At each end of our drone's centre wing, one rib joins the wing to the boom that carries lift motors and legs. 80 a year. Datum: the main spar's centre, y aft, z up.

- Spars: 34 mm square at the datum, 20 mm square at y = 103, z = 0.
- Wing: chord 280 mm from y = -87, chord plane z = -6, 18% thick, 3.5% camber, skins 1 mm.
- Boom saddles: one under each spar, seat at z = -35, held by an M6 screw from below. Their upper faces will be cut to suit you. Each also has an arm, screwed to a collar on the spar 45 mm inboard, which takes the side load of a landing.
- The outer wing's 6 mm dowel enters at y = 132, z = -1.
- Cables drop to the boom around y = -44 (bundle 35 mm wide) and y = 58 (55 mm).

With the rear motors at full thrust and the front idle, the saddles pull up or down with up to 2.1 kN each. Skins and spars are bonded to it.

With 2.1 kN entering through single M6 screws, this rib has to hold a thread, so it is 6061 rather than wood. It is profiled from plate in two set-ups, and the saddle holes are tapped in a jig.

The plate is 12 mm thick, which leaves 3 mm of metal on each side of an M6 thread. A lug runs down under each spar to z = -35, 46 mm wide at the main one and 32 mm at the rear. Each is tapped 18 mm deep, so the load passes directly between screw and spar.

Between and ahead of the lugs, arches open at the bottom let the cables drop. They are 41 and 64 mm wide, so the looms can be laid in from below.

The spar holes are 0.2 mm oversize for glue. A cutter cannot leave square corners, so 5 mm reliefs clear those of the tubes. The dowel hole is 6.1 mm. The thin tail of the section is cut off at y = 178.

CAD program (OpenSCAD, mm):

```openscad
// End rib. Closes the centre wing over the boom. A lug under each spar takes a saddle; cables drop through the arches beside them.
//
// Here the main spar's centre, the brief's datum, lies at y = -18, z = 463.

$fn = 96;

BOND = 0.1;  // glue line
WING_Z = 457;
CAMBER = 0.035;
SKIN = 1;
ROOT_FOIL = [-105, 280, 0.18];  // leading edge, chord, thickness
SPAR_Z = WING_Z + 6;
SPARS = [[-18, 34], [85, 20]];  // y and side of the square tubes
END_RIB = 12;
END_RIB_Y = 160;  // rear end
WING_DOWEL = [114, WING_Z + 5];
WING_DOWEL_HOLE = 6.1;
SPAR_PLAY = 0.2;
SPAR_RELIEF = 5;
BOOM_Z = 398;
LUG_Z = 30;
LUG_TAP = 6;
ARCHES = [[-82, -41, WING_Z + 8], [5, 69, WING_Z + 14], [101, 109, WING_Z - 4]];  // from, to, top
CURVE_STEPS = 10;  // facets between two points of a curve
eps = 0.01;

// Slopes of a smooth cubic spline through evenly timed points, found by relaxation.
function first_slopes(p, n) = [for (i = [0:n])
    i == 0 ? (-11 * p[0] + 18 * p[1] - 9 * p[2] + 2 * p[3]) / 6 :
    i == n ? (11 * p[n] - 18 * p[n - 1] + 9 * p[n - 2] - 2 * p[n - 3]) / 6 :
    (p[i + 1] - p[i - 1]) / 2];

function slopes(p, m, n, rounds = 30) = rounds == 0 ? m :
    slopes(p, [for (i = [0:n]) i == 0 || i == n ? m[i] :
        (3 * (p[i + 1] - p[i - 1]) - m[i - 1] - m[i + 1]) / 4], n, rounds - 1);

function between(a, b, ma, mb, t) =
    a * (1 + 2 * t) * pow(1 - t, 2) + b * t * t * (3 - 2 * t)
    + ma * t * pow(1 - t, 2) - mb * t * t * (1 - t);

function curve(p) =
    let (n = len(p) - 1, m = slopes(p, first_slopes(p, n), n))
    [for (i = [0:n - 1], k = [0:CURVE_STEPS - 1])
        between(p[i], p[i + 1], m[i], m[i + 1], k / CURVE_STEPS), p[n]];

// A point on the upper (1) or lower (-1) side of a NACA four-digit section.
function foil_at(foil, side, root) =
    let (front = foil[0] + SKIN, chord = foil[1] - 2 * SKIN, u = root * root,
         half = 5 * foil[2] * (0.2969 * root - 0.126 * u - 0.3516 * pow(u, 2) + 0.2843 * pow(u, 3) - 0.1036 * pow(u, 4)))
    [front + chord * u, chord * (4 * CAMBER * u * (1 - u) + side * half)];

// Points (y, z) along one side, a glue line inside the skin's inner face.
function foil_side(foil, side) = [for (k = [0:20])
    let (root = k / 20,
         step = foil_at(foil, side, root + 1e-4) - foil_at(foil, side, root - 1e-4),
         way = step / norm(step))
    k == 20 ? foil_at(foil, side, 1) - [BOND / foil[2], 0] :
    foil_at(foil, side, root) - [-way[1], way[0]] * side * BOND];

module wing_section() {
    upper = curve(foil_side(ROOT_FOIL, 1));
    lower = curve(foil_side(ROOT_FOIL, -1));
    translate([0, WING_Z])
        polygon(concat(upper, [for (i = [len(lower) - 2:-1:1]) lower[i]]));
}

module arch(from, to, top) {
    corner = min(12, (to - from) / 2 - 0.5);
    offset(r = corner) offset(delta = -corner)
        translate([from, 400]) square([to - from, top - 400]);
}

module spar_hole(side) {
    square(side + SPAR_PLAY, center = true);
    for (s = [-1, 1], t = [-1, 1])
        translate([s, t] * (side / 2 - 1.5)) circle(d = SPAR_RELIEF);
}

// The rib seen along x: y to the right, z up.
module profile() {
    difference() {
        union() {
            difference() {
                wing_section();
                translate([END_RIB_Y, WING_Z - 50]) square(100);
            }
            for (spar = SPARS)
                translate([spar[0] - spar[1] / 2 - 6, BOOM_Z + LUG_Z])
                    square([spar[1] + 12, SPAR_Z - BOOM_Z - LUG_Z]);
        }
        for (a = ARCHES) arch(a[0], a[1], a[2]);
        for (spar = SPARS) translate([spar[0], SPAR_Z]) spar_hole(spar[1]);
        translate(WING_DOWEL) circle(d = WING_DOWEL_HOLE);
    }
}

difference() {
    rotate([90, 0, 90])
        linear_extrude(height = END_RIB, center = true) profile();
    // tapped holes for the saddles, up into the spar holes
    for (spar = SPARS)
        translate([0, spar[0], BOOM_Z + LUG_Z - eps])
            cylinder(d = LUG_TAP, h = SPAR_Z - BOOM_Z - LUG_Z + eps);
}
```
